- Front half of the shell round a bottle-top dispenser's pump. It also carries the plug-on spout.
- Datum: the pump's axis and the block's Ø38.6 shoulder, on which the shell stands round a Ø32.6 step.
- Jacket: Ø24 hub, Ø25 lip 40.2 mm up.
- Discharge valve: axis 22.4 mm up, Ø12 shank, Ø14 collar 27.3 mm forward.
- Spout: six lugs in two columns 18.4 mm apart, 3 mm high, front faces 29.9 mm forward. Their undersides sit 5.4, 13.4 and 21.4 mm up; they enter 4 mm higher. The spout's lower edge bears 2.7 mm up. Its root is an arch of 13.8 mm radius on slightly spread legs, its crown 36.2 mm up.
- Rear half: meets at the axis. Its deck, 2 mm up, has two 4.4 × 3 mm windows, 19.5 mm to each side, starting 6.8 mm back. Along the seam its side walls are rebated inside for a lip, 0.95 mm wide and 1.45 mm deep, from 4.95 mm up.
- Bottle ring: turns inside the shell's foot. Ø48.6 up to 0.6 mm below the shoulder, Ø54 up to 5.1 mm below it.
- Loads: 73 N forward on the spout; 2.1 N·m from a knock on its end.
- Reagent splashes, 121 °C autoclave.
- 20,000 a year.

This cover is a housing that must also hold a spout against 73 N, so the spout's lugs hook behind six ears on its front wall. I mould it in PP with 2 mm walls.

The ears are 3 mm high with 5 mm gaps, so the raised lugs pass between them and lock when lowered. A window behind each lets the mould's core form its back. The knock is the hard case: 2.1 N·m over 20 mm is about 52 N on each upper ear. At the root, 3 mm high and 2 mm thick, that gives 52·1.1/2 = 29 MPa. This is high for PP and must be tested.

Two arms reach over the rear deck and drop 0.8 mm barbs into its windows. Snapping in bends them by about 1.5·1.7·0.8/7² = 4 %, once. The cover's own deck hides the barbs' catching faces from a straight pull, so slides from below must form them. The valve's collar stands 0.3 mm ahead of the front wall and backs up the barbs. The jacket's lip overlaps the Ø24.2 top hole and keeps the cover down.

CAD program (build123d, mm):

```python
"""Front cover. The block's shoulder, the brief's datum, is at z = 26.6; the spout points to -y."""

from functools import cache
from math import radians, tan
from build123d import *

WALL = 2
PLAY = 0.2  # a side, between mouldings
DRAFT_ANGLE = 0.7
DRAFT = tan(radians(DRAFT_ANGLE))
DECK_Z, DECK_TOP, DECK_BORE = 26.6, 28.6, 33
PORT_D = 12
OUTLET_Y, OUTLET_Z = -8, 49
NECK_FROM = 58.3
COVER_D, COVER_Z, COVER_TOP, COVER_ROUND = 53.4, 22.3, 66.8, 4
DIMPLE_R, DIMPLE_X, DIMPLE_Z, DIMPLE_BLEND = 21, 24.2, 44, 8
BOSS_W, BOSS_Y, BOSS_Z, BOSS_TOP = 13.8, -27, 29.3, 62.8
HOOK_X, HOOK_Y, HOOK_ROOT, HOOK_W, HOOK_T, BARB = 19.5, 7, 18, 4.4, 1.9, 0.8
EAR_ZS, EAR_H, EAR_X, EAR_TIP, EAR_Y = (32, 40, 48), 3, 9, 11, -30
HUB_D = 24
FOOT_D = 25
VALVE_L = 33


def turned(*corners, rounds=()):
    """A solid round z from (radius, z) corners; rounds: (corner's index, radius)."""
    with BuildPart() as body:
        with BuildSketch(Plane.XZ) as outline:
            Polygon(*corners, align=None)
            for index, radius in rounds:
                fillet(outline.vertices().sort_by_distance(corners[index])[0], radius)
        revolve(axis=Axis.Z)
    return body.part


def rod(d, start, end):
    return Solid.make_cylinder(d / 2, abs(end - start), Plane.XY.offset(min(start, end)))


def rib(xs, ys, root, tip):
    """A flat rib or core with draft, xs by ys at its root."""
    with BuildPart() as body:
        with BuildSketch(Plane.XY.offset(root)):
            with Locations((sum(xs) / 2, sum(ys) / 2)):
                Rectangle(abs(xs[1] - xs[0]), abs(ys[1] - ys[0]))
        extrude(amount=tip - root, taper=DRAFT_ANGLE)
    return body.part


def between(low, high, reach=30):
    """The room between two levels that close in toward front and rear: draft for pieces that part at y = 0."""
    drop = reach * DRAFT
    with BuildPart() as room:
        with BuildSketch(Plane.YZ):
            Polygon((-reach, low + drop), (0, low), (reach, low + drop), (reach, high - drop), (0, high), (-reach, high - drop), align=None)
        extrude(amount=reach, both=True)
    return room.part


def outward(y, z, side=-1):
    """Lays a piece's z along the spout (side -1) or to the rear (side 1)."""
    return Location((0, y, z), (-90 * side, 0, 0))


OUTLET = outward(OUTLET_Y, OUTLET_Z)


@cache
def cover_form(inset):
    """The covers' dimpled drum, inset from the outside, with its draft toward +y."""
    r, top, foot = COVER_D / 2 - inset, COVER_TOP - inset, COVER_Z - inset
    with BuildPart() as form:
        add(turned((0, foot), (r, foot), (r - 0.5, top - 1), (FOOT_D / 2 + 0.5, top), (0, top), rounds=[(2, COVER_ROUND - inset)]))
        with Locations(*[Pos(side * (DIMPLE_X + DIMPLE_R), 0) * outward(0, DIMPLE_Z, 1) for side in (1, -1)]):
            Cone(DIMPLE_R + inset - 1.4, DIMPLE_R + inset + 1.4, 40, mode=Mode.SUBTRACT)
        if not inset:
            fillet([e for e in form.edges() if abs(e.center().Z - DIMPLE_Z) < DIMPLE_R / 2 and e.geom_type == GeomType.BSPLINE], DIMPLE_BLEND)
    return form.part


@cache
def cover_half():
    with BuildPart() as half:
        add(cover_form(0))
        add(cover_form(WALL), mode=Mode.SUBTRACT)
        add(rod(COVER_D - WALL, DECK_Z, DECK_TOP + 1) - between(DECK_TOP, COVER_TOP))  # deck
        add([rod(DECK_BORE, DECK_Z, DECK_TOP + 1), rod(HUB_D + PLAY, NECK_FROM, COVER_TOP)], mode=Mode.SUBTRACT)
        split(bisect_by=Plane.XZ, keep=Keep.BOTTOM)
    return half.part


def cover_lap(play=0):
    """The lip that lines the two covers up along their seam."""
    with BuildPart() as lap:
        for inset, mode in ((1.1 - play, Mode.ADD), (WALL + 10 * play, Mode.SUBTRACT)):
            extrude(section(cover_form(inset), Plane.XZ, mode=Mode.PRIVATE), 1.4 + play, dir=(0, 1, 0), mode=mode)
        add([rod(COVER_D, 0, DECK_TOP + 3 - play), rod(COVER_D - 10 - 2 * play, 0, COVER_TOP)], mode=Mode.SUBTRACT)
    return lap.part


def arch(half_width, depth, inset=0):
    """The spout's section, its crown at the origin: a half round on two legs that spread."""
    r, foot = half_width - inset, half_width - inset + (depth - half_width) * 1.5 * DRAFT
    with BuildSketch() as outline:
        with BuildLine():
            ThreePointArc((-r, -half_width), (0, -inset), (r, -half_width))
            Polyline((r, -half_width), (foot, -depth), (-foot, -depth), (-r, -half_width))
        make_face()
    return outline.face()


def boss_form(inset):
    with BuildPart() as form:
        extrude(outward(BOSS_Y + inset, BOSS_TOP) * arch(BOSS_W, BOSS_TOP - BOSS_Z - inset, inset), 12, dir=(0, 1, 0), taper=-1)
    return form.part


def ear_window(side, z):
    return outward(BOSS_Y, z) * rib((side * (EAR_X - 0.05), side * (EAR_TIP + 0.2)), (-0.2, EAR_H + 0.2), -WALL - 0.5, BOSS_Y - EAR_Y)


with BuildPart() as cover:
    add(boss_form(0))
    add(cover_form(WALL).mirror(Plane.XZ), mode=Mode.SUBTRACT)
    add([cover_half().mirror(Plane.XZ), cover_lap()])
    add(boss_form(WALL), mode=Mode.SUBTRACT)
    add(OUTLET * rod(PORT_D + 2 * PLAY, 0, VALVE_L), mode=Mode.SUBTRACT)
    for side in (1, -1):
        reach = BOSS_Y - EAR_Y + WALL
        add(outward(BOSS_Y, 0) * rib((side * (EAR_X - 1.8), side * EAR_X), (EAR_ZS[0] - 1, EAR_ZS[-1] + EAR_H + 1.5), 0, reach))  # rail
        for z in EAR_ZS:  # ears for the spout housing, a window behind each
            add(outward(BOSS_Y, z) * rib((side * (EAR_X - 1), side * EAR_TIP), (0, EAR_H), 0, reach))
            add(ear_window(side, z), mode=Mode.SUBTRACT)
        arm = outward(0, DECK_TOP, 1) * rib((side * HOOK_X - HOOK_W / 2, side * HOOK_X + HOOK_W / 2), (HOOK_ROOT * DRAFT, -HOOK_T),
                                            -HOOK_ROOT, HOOK_Y + 2.5)
        add(arm & cover_form(WALL / 2))
        with BuildSketch(Plane.YZ.offset(side * HOOK_X)):  # barb
            with Locations((HOOK_Y, DECK_TOP)):
                Polygon((0, 0.5), (0, -BARB), (0.6, -BARB), (2.3, 0.5), align=None)
        extrude(amount=HOOK_W / 2 - 0.5, both=True)

result = cover.part
```
